- What it does: carries the free end of a floor robot's brush roller, and comes out downward with the roller when the owner clears hair.
- Journal: acetal, 3.9 mm in diameter and 5.8 mm long, turning at 1200 rpm. The roller's flange ends where the journal starts.
- Housing: an end wall about 4 mm thick with a notch open below. The notch is 12.6 mm wide at its mouth, 12.5 mm below the roller's axis, and 12 mm wide at its top, 6 mm above the axis. The journal's root is 2.5 mm inside the wall's inner side.
- A removable guard closes the notch from below, level with its mouth.
- Load: up to 3 N running and 8 N jammed, in any direction across the axis.
- Hair and dust, no lubrication by the owner.
- Yearly need: 200,000.

The bearing has to run dry against acetal, and PA6 does that. At 3 N the pressure is 3 / (3.9 x 5.5) = 0.14 MPa, and the journal's surface runs at 0.25 m/s. The product, 0.034 MPa m/s, is modest for plain nylon, so a separate metal bush would be wasted.

The block is a wedge, 12.4 mm wide below and 11.8 mm above. It slips up into the notch easily, seats with 0.1 mm each side, and its flat sides keep it from turning. It stands on the guard, so it needs no fastener of its own. In height it has 0.3 mm of play: the notch is 18.5 mm high above the guard, and the block 18.2 mm, with the wedge's top 5.7 mm above the axis. If the block were as high as the notch, moulding tolerance, and nylon that swells by about 0.1 mm in room air, would hold the guard off its seat. A 2 mm flange, 16 mm wide, lies against the inside of the wall and stops it from moving outward.

The bore is 4.25 mm, loose enough for some dirt and a slight tilt, and runs through the full 6 mm. Below it the block would be a thick lump. A pocket from the outer face leaves walls of about 2 mm there. Higher up the block stays solid, 3.8 mm thick beside the bore and about 5 mm in the upper corners. It may sink a little there, but 0.5% more shrinkage over 5 mm is only 0.03 mm, and the journal has 0.35 mm of play.

The model, in FreeCAD:

```python
"""Roller bearing cap. The origin lies on the roller's axis, at the flange's side toward the wall; y points up, and z outward along the axis."""

import math

import FreeCAD as App
import Part
from FreeCAD import Vector

DRAFT, DEEP_DRAFT = 1, 0.6
ROLLER_D = 36
TRAY_Z = 5.5
ROLLER_Z = ROLLER_D / 2


def rect(x0, x1, y0, y1, r, z):
    """Wire of a rectangle with rounded corners, at height z."""
    k = r * math.sqrt(0.5)
    corners = [
        (x1 - r, y0 + r, (0, -r), (k, -k), (r, 0)),
        (x1 - r, y1 - r, (r, 0), (k, k), (0, r)),
        (x0 + r, y1 - r, (0, r), (-k, k), (-r, 0)),
        (x0 + r, y0 + r, (-r, 0), (-k, -k), (0, -r)),
    ]
    arcs = [[Vector(cx + dx, cy + dy, z) for dx, dy in points] for cx, cy, *points in corners]
    edges = []
    for i, (start, middle, end) in enumerate(arcs):
        edges.append(Part.Arc(start, middle, end).toShape())
        edges.append(Part.makeLine(end, arcs[(i + 1) % 4][0]))
    return Part.Wire(edges)


def body_outline(z, inset):
    """Wire of the body's outline at height z, with every side moved in by the inset."""
    y0, y1 = TRAY_Z - ROLLER_Z, 5.7
    slope = (5.9 - 6.2) / (y1 - y0)

    def half_width(y):
        return 6.2 + slope * (y - y0) - inset * math.hypot(1, slope)

    low, high = y0 + inset, y1 - inset
    points = [
        Vector(-half_width(low), low, z),
        Vector(half_width(low), low, z),
        Vector(half_width(high), high, z),
        Vector(-half_width(high), high, z),
    ]
    return Part.makePolygon(points + points[:1])


# 0.3 lower than the notch, so that the guard seats
body = Part.makeLoft([body_outline(0, 0), body_outline(4, 4 * math.tan(math.radians(DEEP_DRAFT)))], True, True)
flange = Part.Face(rect(-8, 8, TRAY_Z - ROLLER_Z, 6.5, 1, 0)).extrude(Vector(0, 0, -2))
cap = body.fuse(flange).removeSplitter()

inset = 4 * math.tan(math.radians(DRAFT))
pocket = Part.makeLoft([
    rect(-4.2 + inset, 4.2 - inset, TRAY_Z - ROLLER_Z + 1.8 + inset, -4 - inset, 0.5 - inset, 0),
    rect(-4.2, 4.2, TRAY_Z - ROLLER_Z + 1.8, -4, 0.5, 4),
], True, True)
cap = cap.cut(pocket)
cap = cap.cut(Part.makeCylinder(4.25 / 2, 6, Vector(0, 0, -2)))

result = cap.removeSplitter()
Part.show(result)
```
